Needed, 10 a year: the starboard wall of a litter conveyor that dips into pond water. All places start from the head roller's axis, which runs in a 6 x 19 x 6 mm bearing loaded with 50 N. The belt falls ahead at 40 degrees. Along that slope come M4 tie rods at 50 and 130 mm, and a 7.9 mm foot axle at 172 mm that shifts 8 mm in and 3 out to set the belt. A brush bar meets the wall 46 mm under the slope line, with a 3.7 mm peg at 26 and a 2.9 mm screw at 34 mm. It stands on a 20 mm square beam, centred 13 mm ahead with its top 77 mm below, held by an M4 screw from underneath. A strut's M4 screws sit 169 mm ahead, 77 and 107 mm below. Litter afloat 96 mm below must not slip past the belt's edge.

The wall holds a bearing, takes threads and stands in water, so I mill it from 8 mm acetal, which doesn't rust and is easy to tap.

The bearing is pressed from inside into a 18.92 mm seat, 6 mm deep; a 2 mm shoulder with a 15 mm hole stops it. From there a bar 40 mm wide follows the belt. The foot axle lies in an 8.2 mm slot, and a 3.4 mm hole through the bar's nose lets an M3 screw pull it along to tension the belt.

A leg stands on the beam, with a jaw reaching 8 mm down its forward side to locate it. A 5 mm round relief clears the beam's corner, which a cutter would leave filled. An ear below the bar takes the brush. At the waterline the plate widens into a cheek that closes the belt's edge and gives the strut its two tapped holes. A slot 15 mm wide lets a hose rinse the belt's inside.

The model, in build123d:

```python
"""Starboard side plate. The origin is the head roller's axis on the inner face; x runs down the slope and, once the plate is mirrored, y points below it."""

import math
from build123d import *

DOWN = (0, 0, -1)
ON = (Align.CENTER, Align.CENTER, Align.MIN)
UNDER = (Align.CENTER, Align.CENTER, Align.MAX)
M3_CLEAR, M4_CLEAR = 3.4, 4.5
PRINT_GAP = 0.3
BEAM = 20
AFT_BEAM, FORE_BEAM = (-46, 124, 70, 1), (-260, 116, 60, -1)  # (x, y of the pad on the hull, z, brackets aft or ahead)
HEAD_X, HEAD_Z = -247, 147
SLOPE, CENTRES = 40, 172  # the foot roller's axis lies under water, the cleats stay above the keels, and a 66 mm can on a cleat's tip passes under the fore panel
BRUSH_AT = (26, -42)
BAR = 8
BAR_SCREW = 8
BAR_PEG_D = 4
BAR_EAR = 6
SIDE_T = 8
SIDE_R = 20
RELIEF_D = 5
LEG_X, LEG_JAW, CHEEK_L = (-277, -253), 8, 80
WASH_OUT, WASH_OUT_W = (70, 110), 15  # a slot through which the inside of the belt is rinsed
BEARING_D, BEARING_W, BEARING_SHOULDER = 19, 6, 15  # 626
BEARING_SEAT = BEARING_D - 0.08  # pressed into acetal
TAKE_UP = (-8, 3)
TAKE_UP_SLOT = 8.2
TAKE_UP_NOSE = 22
TIES = (50, 130)
TIE_TAP = 11
HOUSING_PILOT, HOUSING_PILOT_L = (23.6, 32), 2  # a groove round the port plate's bearing, which centres the motor's housing; this plate has none
FLANGE_SCREWS, FLANGE_PEG, PEG_D = [(24, -11), (24, 11)], (26, 0), 5
STRUT_X = -416
STRUT_W = 18
STRUT_HOLES_Z = (40, 70, 134)
VANE_Z = (30, 80)


def sin(angle):
    return math.sin(math.radians(angle))


def cos(angle):
    return math.cos(math.radians(angle))


def facing(point, way):
    """The place of a screw whose head looks that way."""
    return Location(Plane(origin=point, z_dir=way))


def on_conveyor(x, z):
    """A point of the boat's side view, as (down the slope, above it)."""
    dx, dz = x - HEAD_X, z - HEAD_Z
    return -dx * cos(SLOPE) - dz * sin(SLOPE), -dx * sin(SLOPE) + dz * cos(SLOPE)


AFT_BEAM_TOP, FORE_BEAM_TOP = (beam[2] + BEAM / 2 for beam in (AFT_BEAM, FORE_BEAM))
BAR_HOLES = [(BRUSH_AT[0] + along, BRUSH_AT[1] - BAR / 2) for along in (0, BAR_SCREW)]  # for its peg and its screw
TAKE_UP_ENDS = [CENTRES + end for end in TAKE_UP]


def ring(bore, outside, length):
    with BuildPart() as part:
        Cylinder(outside / 2, length, align=ON)
        Hole(bore / 2)
    return part.part


def upright_at(x, z):
    """A place in the boat's side view, on a side plate: its x looks ahead and its y up."""
    return Pos(on_conveyor(x, z)) * Rot(0, 0, SLOPE)


def side_plate_outline():
    """The port plate, with a leg whose jaw sits against the fore beam, an ear for the brush, and a cheek that walls the belt in at the waterline."""
    with BuildSketch() as outline:
        Circle(SIDE_R)
        Rectangle(CENTRES + TAKE_UP_NOSE, 2 * SIDE_R, align=(Align.MIN, Align.CENTER))
        with Locations(upright_at(LEG_X[1], FORE_BEAM_TOP - LEG_JAW)):
            Rectangle(LEG_X[1] - LEG_X[0], HEAD_Z - FORE_BEAM_TOP - LEG_JAW, align=Align.MIN)
        (peg, level), (screw, _) = BAR_HOLES
        with Locations((peg - BAR_EAR, level - BAR_EAR)):
            Rectangle(screw - peg + 2 * BAR_EAR, BAR_EAR - level, align=Align.MIN)
        nose = STRUT_X - STRUT_W / 2
        Polygon(*[on_conveyor(x, z) for x, z in ((nose + CHEEK_L, VANE_Z[1]), (nose + CHEEK_L / 2, VANE_Z[0]), (nose, VANE_Z[0]), (nose, VANE_Z[1]))], align=None)
        fillet(outline.vertices().filter_by(lambda v: v.X > 1), 3)
        with Locations(upright_at(FORE_BEAM[0], FORE_BEAM[2])):
            Rectangle(BEAM + PRINT_GAP, BEAM, mode=Mode.SUBTRACT)
            with Locations((BEAM / 2 - 1.5, BEAM / 2 - 1.5)):
                Circle(RELIEF_D / 2, mode=Mode.SUBTRACT)
    return outline.sketch


def side_plate(for_motor):
    """The inner face lies on z = 0; the holes of 4 are tapped M4, except the brush peg's, which stays plain."""
    with BuildPart() as plate:
        extrude(side_plate_outline(), SIDE_T, dir=DOWN)
        CounterBoreHole(BEARING_SHOULDER / 2, BEARING_SEAT / 2, BEARING_W)
        chamfer(plate.edges().filter_by(GeomType.CIRCLE).filter_by(lambda e: abs(e.radius - BEARING_SEAT / 2) < 0.01).sort_by(Axis.Z)[-1], 0.3)
        with Locations([(s, 0) for s in TIES]):
            Hole(M4_CLEAR / 2)
        for place, d in zip(BAR_HOLES, (BAR_PEG_D, M3_CLEAR)):
            with Locations(place):
                Hole(d / 2)
        with BuildSketch():
            for (start, end), width in ((TAKE_UP_ENDS, TAKE_UP_SLOT), (WASH_OUT, WASH_OUT_W)):
                SlotCenterPoint(((start + end) / 2, 0), (end, 0), width)
        extrude(amount=-SIDE_T, mode=Mode.SUBTRACT)
        with Locations(facing((CENTRES + TAKE_UP_NOSE, 0, -SIDE_T / 2), (1, 0, 0))):
            Hole(M3_CLEAR / 2, TAKE_UP_NOSE)
        with Locations([on_conveyor(STRUT_X, z) for z in STRUT_HOLES_Z[:2]] + FLANGE_SCREWS * for_motor):
            Hole(2)
        if for_motor:
            with Locations(FLANGE_PEG):
                Hole(PEG_D / 2)
            with Locations((0, 0, -SIDE_T)):
                add(ring(*HOUSING_PILOT, HOUSING_PILOT_L), mode=Mode.SUBTRACT)
        with Locations(facing((*on_conveyor(FORE_BEAM[0], FORE_BEAM_TOP), -SIDE_T / 2), (sin(SLOPE), -cos(SLOPE), 0))):
            Cylinder(2, TIE_TAP + 1, align=UNDER, mode=Mode.SUBTRACT)
            Cylinder(1.65, TIE_TAP + 4, align=UNDER, mode=Mode.SUBTRACT)
    return plate.part


with BuildPart() as plate:
    add(mirror(side_plate(False), Plane.XZ, mode=Mode.PRIVATE))

result = plate.part
```
